A spar swings on this axle at the end of a lift, slowly and through about 85 degrees. All positions run along the axis from the inner face of the drum that holds the axle.
- Drum: 47 mm long, bore 25 mm, with a recess 33 mm wide and 6 deep at its inner face. A plate closes the recess.
- Spar hub: two polymer bushes with 25 mm bore, from 47.1 to 62.6 mm and from 75.6 to 89.6 mm. The hub is closed beyond that.
- A sprung 5 mm bolt in the hub, square to the axis at 68.6 mm, keeps the spar on. Its tip reaches 2.8 mm below the axle's surface.
- Load: 1,000 N across the axis at 90.6 mm.
- Wiped with disinfectant; no grease. 100 a year.

The axle sticks out of the drum as a cantilever. At the drum's face the lever is 43.6 mm, so 1,000 N makes 43.6 N m and 28 MPa in a 25 mm bar. 303 stainless carries that easily, resists the disinfectant and turns well.

One bar has to fit tightly in the drum and run freely in the bushes. I turn the drum's length to 25.04 mm for a press fit and the rest to 24.96. A head of 32 x 6 mm fills the recess, and with the plate behind it the axle can't move either way.

The sprung bolt drops into a groove all round, 5.6 mm wide with a 19 mm root, so the spar can swing while it is held. The groove is the weakest section, at no more than 37 MPa. The axle ends at 89 mm, just short of the closed hub, with a chamfer to find the bushes.

CAD program (CadQuery, mm):

```python
"""Pivot axle."""

import cadquery as cq

LEAD_IN = 0.5
LATCH_GROOVE = 5.6
LUG_Y = 56.4
PLATE_T = 9
PLATE_POCKET = 6
PIVOT_DRUM_L = 47
AXLE_D = 25
AXLE_HEAD = (32, 6)
AXLE_L = 89
DRUM_Y = LUG_Y - PLATE_POCKET + PLATE_T
SPAR_Y = 150
PIVOT_LOCK_Y = -22


def turn(steps):
    """Revolves (diameter, z) about z."""
    corners = [(d / 2, z) for d, z in steps]
    ends = [(0, steps[-1][1]), (0, steps[0][1])]
    return cq.Workplane("XZ").polyline(corners + ends).close().revolve(360, (0, 0), (0, 1))


def grooved(d, root, z, width=LATCH_GROOVE):
    """The steps of a groove for an index bolt."""
    return [(d, z - width / 2), (root, z - width / 2), (root, z + width / 2), (d, z + width / 2)]


groove, tight, running = SPAR_Y + PIVOT_LOCK_Y - DRUM_Y, AXLE_D + 0.04, AXLE_D - 0.04

result = turn([(AXLE_HEAD[0] - 1, 0), (AXLE_HEAD[0], LEAD_IN), (AXLE_HEAD[0], AXLE_HEAD[1]), (tight, AXLE_HEAD[1]), (tight, PIVOT_DRUM_L - 3), (running, PIVOT_DRUM_L - 2),
               *grooved(running, AXLE_D - 6, groove), (running, AXLE_L - 1), (running - 2, AXLE_L)])
```
